The left side of a robot's elbow needs a soft, airtight cushion that is kept slightly inflated, so that a 10 N touch shows as a rise in pressure. In mm from the elbow's axis and the arm's mid-plane, it fits over a rigid shell whose flat face is 131 out and whose edge has a radius of 70 at the axis, narrowing to 57 at 200 below; a rigid base, 82 x 36 x 4 with the sensor board and its status lamp, is glued in with its centre 100 below the axis and its outer face 135 out. A cable holder of 13 x 14 section rises 92 out, from 80 above the axis, on a boss of the shell that is 16 x 16 and 11 high. The next cushion's sloping end, from 88 out at 283 below to 52 out at 163 below, must stay clear, and so must the shell's lip over it, whose outer face is 3 from that end. When the elbow folds fully forward, the forearm's cushion, almost 80 out, comes to about 70 in front of the axis at 120 below, and must not touch the pad; 150 are needed a year.

A touch anywhere has to reach one sensor board, so the inside must let air through while the outside holds it. Open-pore polyurethane foam is moulded to shape and then sprayed with a soft, airtight polyurethane skin.

The pad is about 380 mm high and 200 mm wide, and reaches about 150 mm out. That leaves 15 mm of foam over the rigid base. Both ends are domed, over 62 mm below and 100 mm above, so nothing presents an edge to a person.

Inside, it follows the shell with 0.4 mm of play at the edge. The base's pocket has a 2 mm air space above it, where the pores stay open to the sensor. A narrow well leads a status lamp's light to about 3 mm under the surface.

A 16 mm notch takes the cable holder, and widens to 18 mm round its boss. It is open toward the arm, so the pad draws off its mould core and pulls straight off the robot. The lower end is cut 6 mm clear of the next cushion, which leaves 3 mm to the shell's lip. At the front, the inner side is cut back to as much as 86 mm out, from about 70 to 130 below the axis, so that the forearm's cushion has room when the elbow folds.

CAD program (CadQuery, mm):

```python
"""Elbow pad left. The elbow's axis lies along y at z = 560, and the arm's mid-plane is y = 0; z points up the arm and -x to its front.
The pad is built toward +y, and mirrored to the left, -y, at the end."""

import math
import cadquery as cq

ARM_LENGTH = 560
ELBOW_PAD_ROWS = [(279, 76, 151, -68, 84, 2.8), (420, 64, 151, -82, 95, 2.8), (500, 57, 150, -96, 101, 2.8), (660, 56, 149, -101, 101, 2.8)]
ELBOW_PAD_ENDS = (62, 100)
ARM_PAD_OUTLINE = [(1.5, 69, 6), (43, 69, 8), (54, 104, 22), (120, 104), (120, 260), (88, 277, 30), (64, 335, 150), (52, 397, 5), (30, 381, 40), (1.5, 379, 6)]
ARM_SEAM_GAP = 6
DOCK_HALF = 41
DOCK_WIDTH = 36
SUPPORT = 3
PAD_BASE = 4
PLENUM = 2
PAD_BOARD = (42, 30)
LAMP_X, LAMP_WELL = -17.2, 19  # height over the dock
ELBOW_HOLDER = (0, -92, 640)
GASKET = 1


def oval(station, y0, y1, v0, v1, fullness):
    """A closed section; fullness 2 is an ellipse, 4 a square with soft corners."""
    points = []
    for k in range(24):
        c, s = -math.cos(k * math.pi / 12), math.sin(k * math.pi / 12)
        r = (abs(c) ** fullness + abs(s) ** fullness) ** (-1 / fullness)
        y, v = (y0 + y1 + (y1 - y0) * r * c) / 2, (v0 + v1 + (v1 - v0) * r * s) / 2
        points.append(cq.Vector(v, y, station))
    return cq.Wire.assembleEdges([cq.Edge.makeSpline(points, periodic=True, parameters=list(range(25)))])


def domed(row, depth):
    """Rows that close an end over depth."""
    station, y0, y1, v0, v1, fullness = row
    y, v = (y0 + y1) / 2, (v0 + v1) / 2
    return [(station + depth * (1 - math.sqrt(1 - f * f)), y + (y0 - y) * f, y + (y1 - y) * f, v + (v0 - v) * f, v + (v1 - v) * f, fullness)
            for f in (0.12, 0.2, 0.3, 0.4, 0.5, 0.6, 0.7, 0.8, 0.87, 0.93, 0.97, 0.99, 1)]


def evened(rows, count):
    """Rows at even steps, on curves through the given ones that never overshoot."""
    steps = [math.hypot(b[0] - a[0], max(abs(v - u) for u, v in zip(a[1:5], b[1:5]))) for a, b in zip(rows, rows[1:])]
    rates = [[(v - u) / h for u, v in zip(a, b)] for a, b, h in zip(rows, rows[1:], steps)]
    slopes = [rates[0], *([2 * p * q / (p + q) if p * q > 0 else 0 for p, q in zip(a, b)] for a, b in zip(rates, rates[1:])), rates[-1]]
    for i in range(count):
        s, k = i * sum(steps) / (count - 1), 0
        while k < len(steps) - 1 and s > steps[k]:
            s, k = s - steps[k], k + 1
        t, h = s / steps[k], steps[k]
        yield [(1 + 2 * t) * (1 - t) ** 2 * a + t * (1 - t) ** 2 * h * p + t * t * (3 - 2 * t) * b + t * t * (t - 1) * h * q for a, b, p, q in zip(rows[k], rows[k + 1], slopes[k], slopes[k + 1])]


def body(rows, start, end):
    """A smooth solid through rows; start and end dome it over that depth."""
    rows = domed(rows[0], start) + rows[1:-1] + domed(rows[-1], -end)[::-1]
    return cq.Workplane(obj=cq.Solid.makeLoft([oval(*row) for row in evened(rows, 26)]))


def block(x0, x1, y0, y1, z0, z1):
    """A block between limits."""
    return cq.Workplane("XY").box(x1 - x0, y1 - y0, z1 - z0, centered=False).translate((x0, y0, z0))


def rounded(corners, grow):
    """An outline in the YZ plane through corners (y, z) or (y, z, radius), grown all round."""
    wire = cq.Wire.makePolygon([cq.Vector(0, *c[:2]) for c in corners], close=True)
    for y, z, radius in (c for c in corners if len(c) > 2):
        corner = min(wire.Vertices(), key=lambda v: (v.Center() - cq.Vector(0, y, z)).Length)
        wire = wire.fillet2D(radius, [corner])
    return wire.offset2D(grow, "intersection")[0]


ARM_FORK = {"r0": 66, "r1": 53, "span": 200, "half": 83}
ARM_COVER = (44, 18)
ELBOW_DOCK = cq.Plane((0, ARM_FORK["half"] + GASKET + ARM_COVER[0], ARM_LENGTH - 100), (0, 0, -1), (0, 1, 0))


def base_pocket(dock):
    """Room for the pad's base, and over its board a plenum, where the pores stay open. A well leads the lamp's light to about 3 mm under the skin."""
    length, width = (size - 3 for size in PAD_BOARD)
    base = (
        cq.Workplane(dock)
        .workplane(offset=-12)
        .box(2 * DOCK_HALF + 0.6, DOCK_WIDTH + 0.6, 12 + SUPPORT + PAD_BASE, centered=(True, True, False))
        .edges("|Y")
        .fillet(4.3)
    )
    plenum = (
        cq.Workplane(dock)
        .box(length, width, SUPPORT + PAD_BASE + PLENUM, centered=(True, True, False))
        .edges("|Y")
        .fillet(1)
    )
    well = (
        cq.Workplane("XY", origin=dock.toWorldCoords((LAMP_X + 1, 0, 0)).toTuple())
        .polyline([(0, 0), (5, 0), (4, LAMP_WELL), (0, LAMP_WELL)])
        .close()
        .revolve(360, (0, 0), (0, 1))
    )
    return base.union(plenum).union(well)


def tray_room(fork, grow, top, edge):
    """Room round the fork's two circles, the second span down the arm."""
    r0, r1, span = fork["r0"] + grow, fork["r1"] + grow, fork["span"]
    s = (r0 - r1) / span
    c = math.sqrt(1 - s * s)
    return (
        cq.Workplane(cq.Plane((0, -10, ARM_LENGTH), (0, 0, -1), (0, 1, 0)))
        .moveTo(r0 * s, r0 * c)
        .threePointArc((-r0, 0), (r0 * s, -r0 * c))
        .lineTo(span + r1 * s, -r1 * c)
        .threePointArc((span + r1, 0), (span + r1 * s, r1 * c))
        .close()
        .extrude(top + 10)
        .faces(">Y")
        .edges()
        .fillet(edge)
    )


def elbow_pad_room():
    """The holder stands in a notch that is open toward the arm, so that the pad draws off its core."""
    (x, y, z), half = ELBOW_HOLDER, 8
    return (
        cq.Workplane("YZ")
        .add(rounded(ARM_PAD_OUTLINE, ARM_SEAM_GAP))
        .toPending()
        .extrude(120, both=True)
        .union(block(-160, -70, 0, 86, 290, 492).edges().fillet(18))
        .union(tray_room(ARM_FORK, 4.7, ELBOW_DOCK.origin.y + SUPPORT, ARM_COVER[1] + 4))
        .union(block(x - half - 1, x + 9, 30, 11 - y, z - 20, z + 1))
        .union(block(x - half, x + half, 30, half - y, z - 20, z + 40).edges("|Z").fillet(2.5))
        .union(base_pocket(ELBOW_DOCK))
    )


foam = body(ELBOW_PAD_ROWS, *ELBOW_PAD_ENDS).cut(elbow_pad_room())
piece = max(foam.solids().vals(), key=lambda solid: solid.Volume())

result = cq.Workplane(obj=piece).mirror("XZ")
```
